- Back half of the case of a control panel that an operator holds in one arm or lays on the bench.
- Datum: centre of the joint with the front half, y toward the top edge; sizes in mm.
- Front half: outline 300 × 231 with 34 mm corner radii; six screw bosses, 6 across, ending at the joint at x = −120, 50 and 120, y = ±104.
- Screws: 3 × 10 with button heads about 6 across, put in from behind. They need 8 of thread in the front half.
- Display socket and two buttons reach 4 behind the joint. Their wires bend and cross behind them, down to about 20.
- A 7 mm cable enters the top edge at x = −20, in a sleeve with an 11 mm neck, half of it in this piece.
- Indoors. One per robot, 4,000 robots a year.

The wires need depth and the hand needs a shape to hold. The shell is 30 mm deep with a 2.8 mm wall, which leaves 27 mm inside, 7 mm more than the wires use. The outer back edge is rounded to 20 mm, so it lies in the palm or on a forearm without a corner.

It is moulded in PC-ABS, with 3° of draft on the sides so the deep tub leaves its mould. Short 3 × 10 screws can't span 30 mm. Each one therefore goes down a well inside a tower, 10 mm across at the joint, and its head lands on a floor 2 mm thick there. That leaves exactly 8 mm for the thread in the front half. The wells widen toward the back so their pins draw out, and they keep the heads off the bench. Half of the cable's 11 mm hole is moulded into the top edge, so the sleeve is trapped as the case closes.

The model, in build123d:

```python
"""Pendant back."""

from math import cos, radians
from build123d import *

PENDANT_SIZE = (300, 231)
PENDANT_CORNER = 34
PENDANT_FACE = 16
PENDANT_BACK = 30
SCREEN_SIZE, SCREEN_Y, BEZEL, BUTTONS, BUTTON_D = (258, 160), 14, (3, 1.5), [(0, -88), (-45, -88)], 16
PENDANT_WALL = 2.8
PENDANT_BOSSES = [(x, y) for x in (-120, 50, 120) for y in (-104, 104)]
LEAD_X = -20
LEAD_HOLE = 11
CLAMP_BOSS = (-11, 104)


def chamfered(corners):
    """The points of an outline whose corners are (r, z) or (r, z, chamfer)."""
    points = []
    for k, corner in enumerate(corners):
        here = Vector(corner[:2])
        if len(corner) == 2:
            points.append(corner)
            continue
        for other in (corners[k - 1], corners[(k + 1) % len(corners)]):
            spot = here + (Vector(other[:2]) - here).normalized() * corner[2]
            points.append((spot.X, spot.Y))
    return points


def turned(corners):
    """A solid of revolution about z."""
    with BuildPart() as piece:
        with BuildSketch(Plane.XZ):
            Polygon(*chamfered(corners), align=None)
        revolve(axis=Axis.Z)
    return piece.part


def pendant_tub(height, draft, edge, wall=0):
    """A shell's outside, or the room in it; height is negative for the back."""
    inset = wall / cos(radians(draft))
    with BuildPart() as tub:
        with BuildSketch():
            RectangleRounded(*(size - 2 * inset for size in PENDANT_SIZE), PENDANT_CORNER - inset)
        extrude(amount=abs(height) - wall, taper=draft)
        fillet(tub.edges().group_by(Axis.Z)[-1], edge - wall)
        if height < 0:
            mirror(about=Plane.XY, mode=Mode.REPLACE)
    return tub.part


def lead_frame():
    return Pos(LEAD_X, PENDANT_SIZE[1] / 2, 0) * Rot(-90, 0, 0)


def pendant_outside(front):
    if not front:
        return pendant_tub(-PENDANT_BACK, 3, 20)
    with BuildPart() as outside:
        add(pendant_tub(PENDANT_FACE, 3, 8))
        for wider, sunk in ((-0.2, BEZEL[1]), (BEZEL[0], 0)):
            with BuildSketch(Plane((0, SCREEN_Y, PENDANT_FACE - sunk))):
                RectangleRounded(*(size + 2 * wider for size in SCREEN_SIZE), 3 + wider)
        loft(mode=Mode.SUBTRACT)
    return outside.part


def pendant_inside(front):
    ceiling = PENDANT_FACE - PENDANT_WALL
    with BuildPart() as inside:
        if front:
            add(pendant_tub(PENDANT_FACE, 3, 8, PENDANT_WALL))
            with BuildSketch(Plane.XY.offset(ceiling)):
                with Locations((0, SCREEN_Y)):
                    RectangleRounded(*SCREEN_SIZE, 3)
                with Locations(BUTTONS):
                    Circle(BUTTON_D / 2 + 0.2)
            extrude(amount=PENDANT_WALL, taper=2)
            add(pendant_outside(front), mode=Mode.INTERSECT)
            with Locations(*PENDANT_BOSSES, CLAMP_BOSS):
                add(turned([(1.3, 0), (3, 0), (3.2, PENDANT_FACE), (0, PENDANT_FACE), (0, ceiling), (1.15, ceiling)]), mode=Mode.SUBTRACT)
        else:
            add(pendant_tub(-PENDANT_BACK, 3, 20, PENDANT_WALL))
            with Locations(PENDANT_BOSSES):
                add(turned([(0, -2), (1.7, -2), (1.75, 0), (5, 0), (5.6, -PENDANT_BACK), (0, -PENDANT_BACK)]), mode=Mode.SUBTRACT)
        with BuildPart():
            with Locations(lead_frame()):
                Cylinder(LEAD_HOLE / 2, 4 * PENDANT_WALL)
            add(pendant_outside(front), mode=Mode.INTERSECT)
    return inside.part


def screw_wells():
    return [Pos(*at) * turned([(0, -2), (3.2, -2), (3.8, -PENDANT_BACK), (0, -PENDANT_BACK)]) for at in PENDANT_BOSSES]


with BuildPart() as piece:
    add(pendant_outside(False))
    add([pendant_inside(False), *screw_wells()], mode=Mode.SUBTRACT)

result = piece.part
```
